Three coil springs hold down the pellet bed in each of a machine's two towers. They stand on a sliding plate and push against the lid. Each needs a guide on the plate that keeps its foot in place and stops the plate if a gas surge throws the bed upward.

Zero is the plate's top face. The spring is 60 mm outside and 50 mm inside, of 5 mm wire. It is 155 mm long when free, 62 mm when fitted and about 40 mm when solid. Its upper end sits in a round recess in the lid, 62 mm wide, with its floor at 62 mm and its mouth at 58 mm.

The plate may rise by less than 10 mm, and later sinks up to 79 mm as the bed settles. The surroundings are dry nitrogen. At 150 machines that is 900 guides a year.

A piece of standard tube does both jobs. At 45 mm outside it leaves 2.5 mm all round inside the spring, so the coils don't rub on it as they move, yet the foot can't wander off its place.

The length sets how far the bed can jump. At 54 mm the tube meets the floor of the lid's recess after 62 - 54 = 8 mm of rise. That is also well before the spring goes solid at 40 mm. The 8 mm holds only for a full bed: once the plate has sunk by 79 mm, the tube meets the recess after 8 + 79 = 87 mm of rise, and until then only the springs hold the bed. Topping up the pellets brings the 8 mm back.

The 2 mm wall gives a section of π x 43 x 2 = 270 mm², so each kilonewton of impact adds only 4 MPa.

The tube is 304, which welds to the plate and needs no coating that could flake into the pellets. It is sawn square and deburred; with both ends plain, 900 a year need no other machining.

CAD program (CadQuery, mm):

```python
"""Spring guide."""

import cadquery as cq

GUIDE_L = 54
GUIDE_D = 45
GUIDE_T = 2

outer = GUIDE_D
inner = GUIDE_D - 2 * GUIDE_T

result = cq.Workplane("XY").circle(outer / 2).circle(inner / 2).extrude(GUIDE_L)
```
